Behind a 4.76 mm steel motor plate, a fixed barrel has to guide a sliding steel axle that carries an overhung drive wheel, and hold both its return spring and the solenoid that pushes it. From the plate's rear face, the plate offers an 18 mm hole and four countersunk M4 holes on a 14.5 radius, 45 degrees either side of straight up and straight down; the axle has a 14.96 shank and a 19.96 head, 5 long, which lies 19.5 to 24.5 behind when released and must be stopped after moving 5.5 forward; the spring is 18 outside and 15.5 long then; and a bearing stands 9.3 ahead. The solenoid has an M22 x 1.5 nose, 7 long, and its rod stands 10.5 out of the shoulder when released. A jam presses the shank on its front guide with up to 10.4 kN, and 500 barrels a year are wanted.

Steel has to slide in it without a bush, so the barrel is turned from free-cutting brass bar, 38.1 mm across. The stepped bores and the solenoid's thread are cut in one chucking, which keeps axle, spring and rod in line.

The bores step outward to the rear. A 15 bore guides the shank, 18.5 houses the spring, and 20 takes the head; the step at 14 behind the plate stops the stroke. Then comes the M22 thread. The body is 35 long, since the released rod must just meet the head: 24.5 + 10.5.

A nose 17.96 across centres the barrel in the plate and runs on to 8.5, just short of the bearing. The shank so gets 12.5 of guide, and 10.4 kN presses it with 55 MPa on average. Four M4 threads, 13 deep, end before the wider head bore begins.

The head fits like a piston, so two 2.5 holes drilled downward let air in and out on either side of it.

CAD program (build123d, mm):

```python
"""Axle barrel. Its nose centres it in the motor plate, and the solenoid is screwed into its rear end."""

from math import cos, radians, sin
from build123d import *

INCH = 25.4
EDGE = 0.3
BARREL_D, BARREL_L, BARREL_NOSE, BARREL_SCREW_R, BARREL_THREAD = 1.5 * INCH, 35, (18, 8.5), 14.5, 13
AXLE_BORE, SPRING_BORE, HEAD_BORE = (15, -4), (18.5, -14), (20, -26)  # in the barrel: across, rear end
BREATHER_D, BREATHERS = 2.5, [(0, (AXLE_BORE[1] + SPRING_BORE[1]) / 2), (0, HEAD_BORE[1])]  # downward, from the rooms before and behind the axle's head
AXLE_PLAY = 0.04
SOLENOID_NOSE = (22, 7)
X, Y, Z = Vector(1, 0, 0), Vector(0, 1, 0), Vector(0, 0, 1)


def on_circle(r, angle, about=(0, 0)):
    return about[0] + r * cos(radians(angle)), about[1] + r * sin(radians(angle))


def outline(points):
    """A closed sketch through (a, b) or (a, b, corner radius)."""
    with BuildSketch() as sketch:
        with BuildLine():
            Polyline([p[:2] for p in points], close=True)
        make_face()
        for p in points:
            if len(p) > 2 and p[2]:
                fillet(sketch.vertices().sort_by_distance((*p[:2], 0))[0], p[2])
    return sketch.sketch


def circles(d, places=((0, 0),)):
    with BuildSketch() as sketch:
        with Locations(*places):
            Circle(d / 2)
    return sketch.sketch


def pad(sketch, axis, start, end, draft=0, mode=Mode.ADD):
    """Extrudes a sketch along X (drawn in y, z), Y (x, z) or Z (x, y); with draft it narrows toward the end."""
    plane = Plane.YZ.offset(start) if axis is X else Plane.XZ.offset(-start) if axis is Y else Plane.XY.offset(start)
    way = axis * (end - start)
    solids = [Solid.extrude(plane * face, way) for face in sketch.faces()]
    if draft:
        solids = [solid.draft(solid.faces() - solid.faces().filter_by(plane), Plane(plane.origin, z_dir=way), draft) for solid in solids]
    add(solids, mode=mode)


def pocket(sketch, axis, start, end, draft=0):
    pad(sketch, axis, start, end, draft, Mode.SUBTRACT)


def turned(points, mode=Mode.ADD):
    """Revolves a profile of (radius, z) about Z."""
    revolve(Plane.XZ * outline(points), Axis.Z, mode=mode)


def stepped(steps, start=0, edge=0.5):
    """Turns a shaft along Z from (diameter, z where it ends), with both ends chamfered."""
    points, z = [], start
    for d, end in steps:
        points += [(d / 2, z), (d / 2, end)]
        z = end
    first, last = points[0][0], points[-1][0]
    turned([(0, start), (first - edge, start), (first, start + edge), *points[1:-1], (last, z - edge), (last - edge, z), (0, z)])


BARREL_SCREWS = [on_circle(BARREL_SCREW_R, turn) for turn in range(45, 360, 90)]

nose, tip = BARREL_NOSE
with BuildPart() as part:
    stepped([(BARREL_D, 0), (nose - AXLE_PLAY, tip)], -BARREL_L, EDGE)
    Hole(AXLE_BORE[0] / 2)
    for d, floor in ((SPRING_BORE[0], AXLE_BORE[1]), (HEAD_BORE[0], SPRING_BORE[1]), (SOLENOID_NOSE[0], HEAD_BORE[1])):
        pocket(circles(d), Z, -BARREL_L, floor)
    pocket(circles(4, BARREL_SCREWS), Z, 0, -BARREL_THREAD)
    pocket(circles(BREATHER_D, BREATHERS), Y, 0, -BARREL_D / 2)

result = part.part
```
